Dust and knocks from racking reach the outer bearing at the hip of an exoskeleton, and this part closes it off. It fixes to the end of a 12 mm shaft with an M4 thread 10.5 mm deep; around the shaft a boss 25 mm across, with an 18.5 mm opening, stands 0.5 mm beyond the shaft's end and turns while the shaft stands still. It may rise at most 5 mm above the shaft's end with nothing sharp to catch, and at 400 a year no mould can be paid for.

It carries no working load, so a small disc printed in PA12, smoothed and painted, is enough and needs no mould.

The disc is 30 mm across and covers the 25 mm boss with 2.5 mm to spare all round. Because the boss turns and the cap does not, they must not touch. A 14 mm stub under the disc rests on the shaft's end, passes through the 18.5 mm opening and holds the disc 0.5 mm above the boss. That narrow gap also keeps out coarse dust.

One M4 countersunk screw holds the cap. Its head sits at the bottom of a shallow dish, 0.6 mm deep, so nothing stands proud. The disc is 2.2 mm thick and its top lies 3.2 mm above the shaft's end, inside the 5 mm allowed. A 1.5 mm radius on the rim lets it slide off racking.

The model, in build123d:

```python
"""Hub cap. z points away from the shaft, from 0 at the disc's outer face; the shaft's end lies at z = -3.2.

SHAFT_ENDS and CAP_TOP are measured along the shaft from the middle of the hip unit.
"""

from build123d import *

SHAFT_ENDS = (-15.5, 15.5)
CAP_D, CAP_T, CAP_TOP, CAP_BOSS, CAP_DISH = 30, 2.2, 18.7, 14, (18, 15, 0.6)  # the dish round its screw: rim, floor, depth
CLEAR = {3: 3.4, 4: 4.5, 6: 6.4}
SUNK_HEAD = {3: (6.7, 2), 4: (9, 2.5)}  # ISO 10642: across, key
UP = (Align.CENTER, Align.CENTER, Align.MIN)
DOWN = (Align.CENTER, Align.CENTER, Align.MAX)


def rod(d, start, end, mode=Mode.ADD):
    """A round length of the piece, along z."""
    with Locations((0, 0, start)):
        Cylinder(d / 2, end - start, align=UP, mode=mode)


with BuildPart() as cap:
    rod(CAP_D, -CAP_T, 0)
    fillet(cap.edges().sort_by(Axis.Z)[-1], 1.5)
    rod(CAP_BOSS, SHAFT_ENDS[1] - CAP_TOP, 0)
    Cone(CAP_DISH[1] / 2, CAP_DISH[0] / 2, CAP_DISH[2], align=DOWN, mode=Mode.SUBTRACT)
    with Locations((0, 0, -CAP_DISH[2])):
        CounterSinkHole(CLEAR[4] / 2, SUNK_HEAD[4][0] / 2, counter_sink_angle=90)

result = cap.part
```
